Design one bracket that hangs both plastic side panels of a cart, each about 2 kg, on its uprights; eight per cart make 800 a year. Every bracket is bonded to a panel's inner face and lies flat on the front of an upright. Seen from above, the panel spreads outward by 10° toward the rear. Take as datum the line where the upright's front plane meets the panel's inner face. At the middle uprights a peg with a 10 mm head points forward, 64.7 mm inboard of that line; at the rear uprights an M5 screw comes through from behind, 68.9 mm inboard. Pegs stand 297 and 687 mm above the floor, screws 280 and 670. The panel slides rearward onto its pegs, then the screws draw it home.

One shape has to serve two kinds of fixing and both hands. Laser-cut S235, 3.04 mm thick, with a single bend does it, and the M5 thread goes straight into the sheet with nearly four turns.

The plate is 60 mm tall and 76 mm long. Its flange, 20 mm wide, is bent by 80° instead of 90°, so that it lies flat on the spreading panel and gives 1,200 mm² of bond.

Peg and screw lie only 4.2 mm apart across the plate, so their holes would run into each other at one height. The thread is therefore at mid-height and the peg hole 17 mm from it. A second peg hole on the other side of the thread lets the same bracket, turned over, fit the opposite panel. The 10.6 mm holes leave 0.3 mm round the peg's head.

CAD program (CadQuery, mm):

```python
"""Panel bracket, drawn with its plate lying flat. x = 0 is the plate's edge at the bend, 5.6 mm inboard of the brief's datum; y = 0 is mid-height, and the face at z = 3.04 lies on the upright."""

import math
import cadquery as cq

SKIN = 3  # wall of the formed covers
TAPER = 10  # each side spreads toward the rear by this angle
BODY = dict(half=138)
PANEL = dict(gap=1.5, depth=39)
THICK = 3.04
TUBE = dict(side=38.1)
PORTALS = dict(middle=(210, 145), rear=(574, 205))  # x and y of the uprights
BRACKET = dict(tall=60, long=76, flange=20, peg_z=17, peg_hole=10.6)


def cos(degrees):
    return math.cos(math.radians(degrees))


def sin(degrees):
    return math.sin(math.radians(degrees))


def tan(degrees):
    return math.tan(math.radians(degrees))


def side_y(x, inset=0):
    """Half width at x of the cart's body between the side panels, less inset."""
    return BODY["half"] + x * tan(TAPER) - inset / cos(TAPER)


HALF_TUBE = TUBE["side"] / 2
BRACKET_X = {portal: PORTALS[portal][0] - HALF_TUBE - THICK for portal in ("middle", "rear")}  # the brackets' front faces


def bracket_y(portal):
    """The bracket's flange lies on the side panel's inner face; its x runs outward from the bend."""
    x = BRACKET_X[portal]
    return side_y(x + 2 * THICK, SKIN - PANEL["depth"] - PANEL["gap"] * cos(TAPER)) - 2 * THICK / cos(TAPER)


def bracket():
    """A side panel slides back onto two pegs, and two screws from the rear draw it home. The brackets are bonded in a fixture that has the uprights' holes."""
    b, t = BRACKET, THICK
    peg, screw = [PORTALS[portal][1] - bracket_y(portal) for portal in BRACKET_X]
    angle = 90 - TAPER

    # Bends have an inside radius of one thickness.
    body = (
        cq.Workplane("XZ")
        .moveTo(-b["long"], 0)
        .lineTo(0, 0)
        .tangentArcPoint((2 * t * sin(angle), 2 * t * (1 - cos(angle))), relative=False)
        .polarLine(b["flange"], angle)
        .polarLine(t, angle + 90)
        .polarLine(b["flange"], angle + 180)
        .tangentArcPoint((0, t), relative=False)
        .lineTo(-b["long"], t)
        .close()
        .extrude(b["tall"] / 2, both=True)
    )
    body = body.edges("|Z").fillet(5)
    body = body.faces(">Z").edges("#Y").fillet(4)

    pegs = (
        cq.Workplane("XY")
        .pushPoints([(peg, -b["peg_z"]), (peg, b["peg_z"])])
        .circle(b["peg_hole"] / 2)
        .extrude(t)
    )
    tapped = cq.Workplane("XY").center(screw, 0).circle(5 / 2).extrude(t)
    return body.cut(pegs).cut(tapped)


result = bracket()
```
